This ring frames the single eye of a children's drawing robot and keeps its window in. Sizes across the eye are from its centre; z runs outward from the robot's upright axis.

- The eye's housing is a 55 mm disc with ears 65.5 × 17 across it. Its wall is 1.8 thick and ends at z 69.3.
- The housing's floor lies from z 50 to 52, with two 2.4 mm holes at x ±27. Fixing has to come from behind, so that a child finds nothing to undo.
- The window is 25.2 across with its face at z 70.5. Its shoulder, 29.8 across, must be held down at z 69.5.
- A lamp board of 22.5 mm radius fills the housing at z 62.5 to 64.1.
- Fingernails will pry at the edge, and the boxed robot is dropped from 1 m.
- 30,000 are needed a year.

Two things shape the bezel: it must trap the window, and it must be fixed from a floor 17.5 mm behind it. I mould it in ABS as a 2 mm plate with the housing's outline, its back at z 69.5. The 25.6 mm hole clears the window but not its shoulder, so the window can't come out forwards. Its face stands 1 mm proud of the window and guards it from scratches.

Two posts, 4.6 mm across at the tip, run back at x ±27 to the housing's floor, outside the lamp board. A 2.2 × 9.5 screw from behind bites 7.5 mm into each.

Two screws on one line leave top and bottom free to lift, so two lips of 120° enter the housing there by 2.3 mm, with 0.1 mm of play at the wall. A nail would pry at the plate's back edge, but the seam there is only 0.2 mm wide, thinner than a nail. The front edge is rounded to 0.8 mm, which makes it kind to the hand.

The model, in CadQuery:

```python
"""Eye bezel."""

import math
import cadquery as cq

PLATE = 2  # inner mouldings
FINE_DRAFT = 0.7  # ribs, bosses and bores
PIN_DRAFT = 0.6  # holes for tapping screws
LEAD_IN = 0.4
PLAY = 0.2  # on the diameter of a moulded running fit
SMALL_PILOT = 1.7
SMALL_BOSS = 4.6
SHORT_SCREW = 6.5
BOSS_ROOT = 0.5  # fillet
EYE_R = 27.5
EARS = (65.5, 17)
EYE_FACE = 71.5
EYE_BACK = 50
EYE_WALL = 1.8
EYE_EDGE = 0.8
WINDOW_D = 25.2
BEZEL_POST_X, BEZEL_LIP = 27, (1.2, 2.5, 120)  # lip: thickness, height, arc


def lean(height, draft=FINE_DRAFT):
    """How far a drafted wall of that height leans."""
    return abs(height) * math.tan(math.radians(draft))


def turned(*points, arc=360):
    """A solid about z from the corners (radius, z) of its section, its arc centred on +x."""
    body = cq.Workplane("XZ").polyline(points).close().revolve(arc, (0, 0, 0), (0, 1, 0))
    return body.rotate((0, 0, 0), (0, 0, 1), -arc / 2)


def bore(d, mouth, end, lead=0.3, draft=0):
    """A pin-cored hole with a lead-in at its mouth."""
    step = math.copysign(lead, end - mouth)
    return turned((0, mouth - step), (d / 2 + 2 * lead, mouth - step), (d / 2, mouth + step), (d / 2 - lean(end - mouth, draft), end), (0, end))


def pilot_hole(d, mouth, end):
    """A drafted hole for a tapping screw, d across where its thread bites."""
    return bore(d + 2 * lean(SHORT_SCREW / 2, PIN_DRAFT), mouth, end, draft=PIN_DRAFT)


back, (lip_t, lip_h, lip_arc) = EYE_FACE - PLATE, BEZEL_LIP
lip = EYE_R - EYE_WALL - PLAY / 2
tip = EYE_BACK + PLATE
boss_r = SMALL_BOSS / 2 + lean(back - tip)

ears = (
    cq.Workplane("XY", origin=(0, 0, back))
    .rect(*EARS)
    .extrude(PLATE)
    .edges("|Z")
    .fillet(EYE_EDGE + 0.4)
)
bezel = (
    cq.Workplane("XY", origin=(0, 0, back))
    .circle(EYE_R)
    .extrude(PLATE)
    .union(ears)
    .faces(">Z")
    .edges()
    .fillet(EYE_EDGE)
    .cut(bore(WINDOW_D + 2 * PLAY, EYE_FACE, back))
)

# lips that enter the housing
lip_body = turned((lip, back), (lip, back - lip_h + LEAD_IN), (lip - 0.3, back - lip_h), (lip - lip_t, back - lip_h), (lip - lip_t, back), arc=lip_arc)
for angle in (90, -90):
    bezel = bezel.union(lip_body.rotate((0, 0, 0), (0, 0, 1), angle))

# screw bosses with filleted roots
boss = turned((0, back), (boss_r, back), (SMALL_BOSS / 2, tip), (0, tip))
for x in (-BEZEL_POST_X, BEZEL_POST_X):
    bezel = bezel.union(boss.translate((x, 0, 0)))
bezel = (
    bezel.edges("%CIRCLE")
    .filter(lambda e: abs(e.radius() - boss_r) < 0.001 and abs(e.Center().z - back) < 0.001)
    .fillet(BOSS_ROOT)
)
pilot = pilot_hole(SMALL_PILOT, tip, back)
for x in (-BEZEL_POST_X, BEZEL_POST_X):
    bezel = bezel.cut(pilot.translate((x, 0, 0)))

result = bezel
```
